Three wet coffee drippers wait on a shelf above the worktop. We need the pan beneath them that catches the drips and carries the shelf's post. Datum: the pan's centre on the worktop, x along the counter.

A white perforated plate, 3 mm thick, must lie flush in its top. The plate is an oval with ends of 100.7 mm radius, centred at x = ±162. The post is 35 x 20 mm, centred at (-81, 44), and stands 5 mm above the worktop; its foot has two M4 threads at x = -90 and -72. The drain is a hose tail with an M10 stud 5 mm long, coming up at (81, 60) through a 30 mm hole in the worktop.

There is 600 x 260 mm of free space. Arms and cloths pass over it, so keep it low and kind to hands. 100 a year.

At 100 a year a press tool isn't worth making, and this pan needs a floor that can hold a post. I mill it from one 6061 plate and anodise it, so there is no seam to leak.

The outline is an oval, 544 x 220 mm and 12 mm high. A 7 mm bevel runs round the top, so a cloth or a carafe rides over the edge, and the sharp edges are broken by 0.3 mm. Inside, a ledge 6 mm wide and 3 mm deep carries the white plate flush, with 0.3 mm round it.

The floor is 5 mm thick. That takes the post's countersunk M4 screws from below and the full length of the drain's stud. These three holes go through the wet floor, so the post's foot is bedded in silicone, and the stud goes in with thread sealant. Between floor and plate are 4 mm, or about a third of a litre. The floor is flat, so a film of water stays behind and has to be wiped out.

The part in CadQuery (millimetres):

```python
"""Drip pan."""

import cadquery as cq

CLEARANCE = {2: 2.4, 2.5: 2.9, 3: 3.4, 4: 4.5, 5: 5.5, 6: 6.6, 8: 9, 10: 11}
EASE = 0.3
SUNK = 0.1  # a countersunk head under its face


def sink_d(m):
    return 2.24 * m + 2 * SUNK  # ISO 10642


SEAT_PITCH = 162
TRAY_R = 110
RIM_H = 12
BEVEL = 7
INLAY_T = 3
RACK_POST_AT = (-81, 44)
RACK_DRAIN = (81, 60)


def oval(radius):
    """The length and width of an oval around both seats."""
    return 2 * SEAT_PITCH + 2 * radius, 2 * radius


def rim(radius, floor):
    """A bevelled oval rim with a ledge for its white plate; the edges that a hand meets are broken."""
    return (
        cq.Workplane("XY")
        .slot2D(*oval(radius))
        .extrude(RIM_H)
        .faces(">Z")
        .chamfer(BEVEL)
        .faces("<Z")
        .chamfer(EASE)
        .faces(">Z")
        .workplane(origin=(0, 0, RIM_H))
        .slot2D(*oval(radius - BEVEL - 2))
        .cutBlind(-INLAY_T)
        .faces(">Z")
        .wires(cq.selectors.LengthNthSelector(0))
        .chamfer(EASE)
        .faces(">Z")
        .workplane(origin=(0, 0, RIM_H))
        .slot2D(*oval(radius - BEVEL - 8))
        .cutBlind(floor - RIM_H)
    )


PAN_T = 5

rack_plane = cq.Plane(origin=(*RACK_POST_AT, 0), xDir=(1, 0, 0), normal=(0, 0, -1))

result = (
    rim(TRAY_R, PAN_T)
    .copyWorkplane(cq.Workplane(rack_plane))
    .pushPoints([(-9, 0), (9, 0)])
    .cskHole(CLEARANCE[4], sink_d(4), 90)
    .copyWorkplane(cq.Workplane("XY", origin=(0, 0, PAN_T)))
    .pushPoints([RACK_DRAIN])
    .hole(10)
)
```
